- The hinge between the top of a folding mast and the bracket that carries its camera.
- The bracket has two steel cheeks, each 3 mm thick, with 10 mm holes in line. Their inner faces are 66 mm apart; paint and welding make the outside width vary by some tenths.
- Between them the mast has two plain bushes of 10 mm bore and 9 mm length, one close to each cheek.
- Load: up to 1,000 N across the axis, half at each side.
- Motion: a slow quarter turn, a few dozen times a day.
- It must come out with hand tools when the mast is serviced, and must not work loose.
- Outdoors, in rain. One per robot, 60 a year.

A single pin through both cheeks keeps the two bushes in line, and comes out in one pull. Each side carries 500 N about 6 mm from the middle of its cheek. On a 10 mm pin that bends with 32 MPa, and presses the cheek's hole with 17 MPa, so any common steel is strong enough. But free-cutting steel would rust in the rain and could seize in the holes, and paint can't protect the shank, as the holes leave only 0.02 mm a side. So the pin must be turned from stainless bar, 304, and left unpainted. The cheeks' holes can't be painted either, so they must be greased before the pin goes in, or their own rust could grip it.

The shank is 9.96 mm, which slides through the holes and runs freely in the bushes. One end has a 14 mm head, 1.2 mm thick. Near the other, a groove of 9 mm diameter takes an E-clip, which a screwdriver removes.

The cheeks measure 72 mm outside. I set the clip 0.6 mm beyond that, because a coat of paint or a slightly wide weld would otherwise keep it out of its groove. The groove lies outside the cheeks, so the loaded length keeps its full section. The pin ends 2.5 mm past the clip.

CAD program (build123d, mm):

```python
"""Head pin."""

from build123d import *

HEAD_BUSH = (10, 12, 9, 18, 1)
HEAD_GAP = 66
HEAD_T = 3


def outline(points, plane=Plane.XY):
    """A sketch through (u, v) or (u, v, corner radius)."""
    with BuildSketch(plane) as sketch:
        with BuildLine():
            Polyline(*(p[:2] for p in points), close=True)
        make_face()
        for u, v, r in (p for p in points if len(p) == 3):
            fillet(sketch.vertices().sort_by_distance((u, v, 0))[0], r)
    return sketch.sketch


def spin(profile, mode=Mode.ADD):
    """Revolves (r, z) points about z."""
    revolve(outline(profile, Plane.XZ), Axis.Z, mode=mode)


def clip_groove(d, z, groove_d, width):
    """Profile points of a circlip groove that starts at z."""
    return [(d / 2, z), (groove_d / 2, z), (groove_d / 2, z + width), (d / 2, z + width)]


E_CLIP_9 = (9, 18.5, 1.1)
PIN_PLAY = 0.6  # between cheek and E-clip, for the coat and the scatter of the cheeks' spacing
HEAD_PIN_HEAD = (14, 1.2)
d = HEAD_BUSH[0]
grip = HEAD_GAP + 2 * HEAD_T
head = HEAD_PIN_HEAD
clip = E_CLIP_9

r, seat = d / 2 - 0.02, -grip - PIN_PLAY - clip[2]
end = seat - 2.5
with BuildPart() as part:
    spin([(0, end), (r - 0.5, end), (r, end + 0.5), *clip_groove(2 * r, seat - 0.03, clip[0], clip[2] + 0.05), (r, 0), (head[0] / 2, 0), (head[0] / 2, head[1] - 0.4), (head[0] / 2 - 0.4, head[1]), (0, head[1])])

result = part.part
```
